- Keeps a microplate's right rim down while tape peels off the seal, until its last corner lets go.
- Datum: front left corner of the supporting bar's top. X runs right, Y back. The bar is 12 wide.
- The microplate slides forward 0.6 mm below the bar's top, with its right edge at X -17.3. Only its outer 6.5 mm may be touched.
- A peel plate lies on the same bar from Y 22 back. Its edge runs at 45 degrees from X 1, Y 22 to the left and back. Tape folds round that edge and needs free space before it.
- The last corner of the seal lets go at X -20, Y 43.
- The foot of a sensor bracket, 2 mm thick, stands on top at X -2 to 12, Y 0 to 20. Its upward bend reaches out to X -6.
- Load: 40 N upwards at X -21, Y 32.
- Wiped with 70% ethanol. 150 are needed a year.

Peeling lifts the plate until the seal's last corner lets go, so the hold-down must come close to the fold without touching the tape. A flat piece of 3 mm stainless sheet is enough: laser-cut, tumbled so that no burr scrapes the plate, and passivated. Lying on the bar, its underside is at the right height by itself.

It reaches to X -23, which is 5.7 mm over the rim, or 6.1 with the plate's play in its nest, and inside the 6.5 allowed. Its rear edge runs parallel to the peel plate's, 4.2 mm away. So it covers the rim to within about 6 mm of the point where the last corner lets go.

Two M3 screws at X 6 pass through the sensor bracket's foot and the shoe into the bar. There the load bends the sheet with 40 x 27 = 1080 N mm. Between the holes 14.2 x 3² / 6 = 21 mm³ remain, which gives about 51 MPa. Stainless sheet yields at about 200.

The model, in build123d:

```python
"""Shoe."""

from math import radians, tan
from build123d import *

Z = Vector(0, 0, 1)
DOWN = (Align.CENTER, Align.CENTER, Align.MAX)
CUT = Mode.SUBTRACT
SHEET = 2
PLATE = 10
PIVOT_X = 53
PIN_DY = 46
TRACK_X = PIVOT_X + PIN_DY / 2
SIDE_X = 126
PEEL_Z, PEEL_T, PEEL_LINE, PEEL_NOSE = 186, 3, 350, 213  # the edge lies on x + y = PEEL_LINE
RIM_RIGHT = TRACK_X + 37
BAR_X = SIDE_X + PLATE
BAR_W = 12
BAR_FRONT = 191
SENSOR_Y = 201
CAP, BUTTON, FLAT, GRUB, TAPPING = "ISO4762", "ISO7380", "ISO10642", "ISO4026", "TAPPING"
PITCH = {3: 0.5, 4: 0.7, 5: 0.8, 6: 1, 8: 1.25}
CLEARANCE = {2.2: 2.9, 2.9: 3.2, 3: 3.4, 4: 4.5, 5: 5.5, 6: 6.6}
CAP_HEAD = {3: 5.5, 4: 7, 5: 8.5, 6: 10}


def at(point, up=Z, across=None):
    return Location(Plane(origin=point, x_dir=across, z_dir=up))


def row(up, *points):
    return [at(point, up) for point in points]


def datum(origin, plane=Plane.XY):
    """The plane through a piece's origin, with the machine's coordinates on it."""
    return Plane(plane.z_dir * origin.position.dot(plane.z_dir) - origin.position, plane.x_dir, plane.z_dir)


def within(origin, places):
    return [origin.inverse() * place for place in places]


def outline(*corners):
    """A face from corners (x, y) or (x, y, radius)."""
    with BuildSketch() as s:
        Polygon(*[c[:2] for c in corners], align=None)
        for x, y, radius in (c for c in corners if len(c) == 3):
            fillet(s.vertices().sort_by_distance((x, y, 0))[0], radius)
    return s.sketch


def bore(places, d, depth):
    with Locations(*places):
        Cylinder(d / 2, depth, align=DOWN, mode=CUT)


def drill(places, d, depth):
    bore(places, d, depth)
    with Locations(*[place * Pos(0, 0, -depth) for place in places]):
        Cone(0, d / 2, d / 2 / tan(radians(59)), align=DOWN, mode=CUT)


def tap(places, m, depth):
    """A blind thread, with the tap drill's hole and point below it."""
    bore(places, m, depth)
    drill(places, m - PITCH[m], depth + 3 * PITCH[m])


class Screws:
    """Like screws. Places are where the heads bear, grip is what they pass before their thread, sunk the depth of the counterbore."""
    every = {}

    def __init__(self, name, kind, m, length, grip, places, sunk=0):
        self.name, self.kind, self.m, self.length, self.grip, self.places, self.sunk = name, kind, m, length, grip, places, sunk
        self.bought = f"{kind} {'' if kind == TAPPING else 'M'}{m}x{length}"
        self.names = [f"{name}-{k + 1}" for k in range(len(places))]
        self.every[name] = self

    def seats(self, more=0):
        return [place * Pos(0, 0, -self.grip - more) for place in self.places]

    def clear(self, origin):
        places = within(origin, self.places)
        bore(places, CLEARANCE[self.m], self.grip)
        if self.kind == FLAT:
            top = 1.12 * self.m + self.sunk
            with Locations(*[place * Pos(0, 0, self.sunk) for place in places]):
                Cone(0, top, top, align=DOWN, mode=CUT)
        elif self.sunk:
            bore([place * Pos(0, 0, self.sunk) for place in places], CAP_HEAD[self.m] + 1, self.sunk)

    def thread(self, origin, through=None):
        places, depth = within(origin, self.seats()), self.length - self.grip + 1.5
        if self.kind == TAPPING:
            bore(places, 0.8 * self.m, depth)
        elif through:
            bore(places, self.m, through)
        else:
            tap(places, self.m, depth)

    def copies(self):
        screw = make_screw(self.kind, self.m, self.length)
        return [place * screw for place in self.places]


BAR_AT = Pos(BAR_X, BAR_FRONT, PEEL_Z)
BRACKET_SCREWS = Screws("Bracket screw", CAP, 3, 12, SHEET + PEEL_T, row(Z, *[(BAR_X + BAR_W / 2, SENSOR_Y + y, PEEL_Z + PEEL_T + SHEET) for y in (-5, 5)]))


def socket(across_flats, top, depth):
    with BuildPart() as p:
        with BuildSketch(Plane.XY.offset(top)):
            RegularPolygon(across_flats / 2, 6, major_radius=False)
        extrude(amount=-depth)
    return p.part


def make_screw(kind, m, length):
    head = {CAP: [(CAP_HEAD.get(m, 0) / 2, 0), (CAP_HEAD.get(m, 0) / 2, m)], GRUB: [], FLAT: [(1.12 * m, 0)],
            BUTTON: [(0.95 * m, 0), (0.87 * m, 0.22 * m), (0.4 * m, 0.55 * m)], TAPPING: [(0.95 * m, 0), (0.95 * m, 0.48 * m), (0.6 * m, 0.83 * m)]}[kind]
    top = head[-1][1] if head else 0
    with BuildPart() as p:
        with BuildSketch(Plane.XZ):
            Polygon((0, -length), (0.38 * m, -length), (m / 2, 0.12 * m - length), (m / 2, -0.62 * m * (kind == FLAT)), *head, (0, top), align=None)
        revolve(axis=Axis.Z)
        add(socket(m * (0.78 if kind == CAP else 0.55), top, 0.4 * m), mode=CUT)
    return p.part


right, back, line = BAR_X + BAR_W, PEEL_NOSE - 1, PEEL_LINE - 6
with BuildPart() as p:
    with BuildSketch(datum(BAR_AT)):
        add(outline((RIM_RIGHT, BAR_FRONT, 2), (right, BAR_FRONT, 2), (right, back, 1), (line - back, back, 3), (RIM_RIGHT, line - RIM_RIGHT, 1)))
    extrude(amount=PEEL_T)
    BRACKET_SCREWS.clear(BAR_AT)

result = p.part
```
